- Holds a 380 g battery in a crawler that may roll over, carries the circuit board and takes heat from it. 50 a year.
- Datum: the battery's front face, centreline, z = 0 on top of the side ledges; x to the rear.
- Battery: 68 long, 130 wide, top at z = -4. Its leads leave the front at y = 55 to 58.
- Ledges: y = ±66 to ±76, x = 13 to 71, with M3 threads at x = 23 and 59, y = ±70.5. Bay walls at y = ±76 and x = 71, corner radius 8.5.
- A motor, 42 diameter, lies across the bay 4 in front of the battery.
- Board: underside at z = 6, on M3 points at x = 15 and 65, y = ±41. Heat sources at x = 34, y = 31 and -25, each with a soft pad 5 thick.
- Dry inside; lifts out upward.

Between battery and board there are 10 mm, so the clamp is one sheet, 1.5 mm thick, laser cut and bent once. 5052 aluminium takes the bend at a 1.5 mm inner radius and spreads the board's heat. The gap up to the board is 4.5 mm, so the 5 mm pads are lightly pressed.

The sheet spans the bay and rests on both ledges under four M3 screws. Foam pads fill the 4 mm down to the battery. At the front a tab turns down 12 mm and overlaps the battery by 8 mm, so it can't slide into the motor. The tab stands 0.5 mm off the battery and 2 mm off the motor. It is only 90 mm wide, which leaves the leads free.

Four 4.2 mm holes take clinched standoffs for the board. The rear corners follow the bay's 8.5 mm radius.

CAD program (OpenSCAD, mm):

```openscad
// Battery clamp. Here x runs forward, and the battery's front face lies at x = -59; z = 0 is the top of the ledges.

$fn = 96;
eps = 0.01;

CLEAR_3 = 3.4;
BAY_CORNER = 8.5;
POST_D = 4.2;
CLAMP_T = 1.5;
CLAMP_REAR = -129.5;
CLAMP_SHOULDER = -68;
CLAMP_FRONT = -57;
CLAMP_HALF_W = 75;
CLAMP_TAB_HALF_W = 45;
CLAMP_DROP = 12;
CLAMP_BEND_R = 1.5;
CLAMP_CORNER = 2;
CLAMP_SCREWS = [for (x = [-118, -82], y = [-70.5, 70.5]) [x, y]];
BOARD_X = -99;
BOARD_HOLES = [for (x = [-25, 25], y = [-41, 41]) [x, y]];

bend_x = CLAMP_FRONT - CLAMP_T - CLAMP_BEND_R;

function arc(c, r, a0, a1, n = 24) =
    [for (i = [0:n]) let (a = a0 + (a1 - a0) * i / n) c + r * [cos(a), sin(a)]];

// The clamp's flat, with its tab running on to tab_end.
module clamp_outline(tab_end) {
    difference() {
        // rounds the inner corners beside the tab
        offset(r = -CLAMP_CORNER) offset(delta = CLAMP_CORNER) union() {
            hull() for (side = [-1, 1]) {
                translate([CLAMP_REAR + BAY_CORNER, side * (CLAMP_HALF_W - BAY_CORNER)])
                    circle(r = BAY_CORNER);
                translate([CLAMP_SHOULDER - CLAMP_CORNER, side * (CLAMP_HALF_W - CLAMP_CORNER)])
                    circle(r = CLAMP_CORNER);
            }
            translate([CLAMP_SHOULDER - 1, -CLAMP_TAB_HALF_W])
                square([tab_end - CLAMP_SHOULDER + 1, 2 * CLAMP_TAB_HALF_W]);
        }
        for (p = CLAMP_SCREWS)
            translate(p) circle(d = CLEAR_3);
        for (p = BOARD_HOLES)
            translate([BOARD_X + p[0], p[1]]) circle(d = POST_D);
    }
}

// The bend and the lip below it, in x and z.
module lip_profile() {
    centre = [bend_x, -CLAMP_BEND_R];
    polygon(concat(
        [[bend_x - eps, 0], [bend_x - eps, CLAMP_T]],
        arc(centre, CLAMP_BEND_R + CLAMP_T, 90, 0),
        [[CLAMP_FRONT, -CLAMP_DROP], [CLAMP_FRONT - CLAMP_T, -CLAMP_DROP]],
        arc(centre, CLAMP_BEND_R, 0, 90)
    ));
}

module clamp() {
    union() {
        linear_extrude(CLAMP_T) clamp_outline(bend_x);
        rotate([90, 0, 0])
            linear_extrude(2 * CLAMP_TAB_HALF_W, center = true) lip_profile();
    }
}

clamp();
```
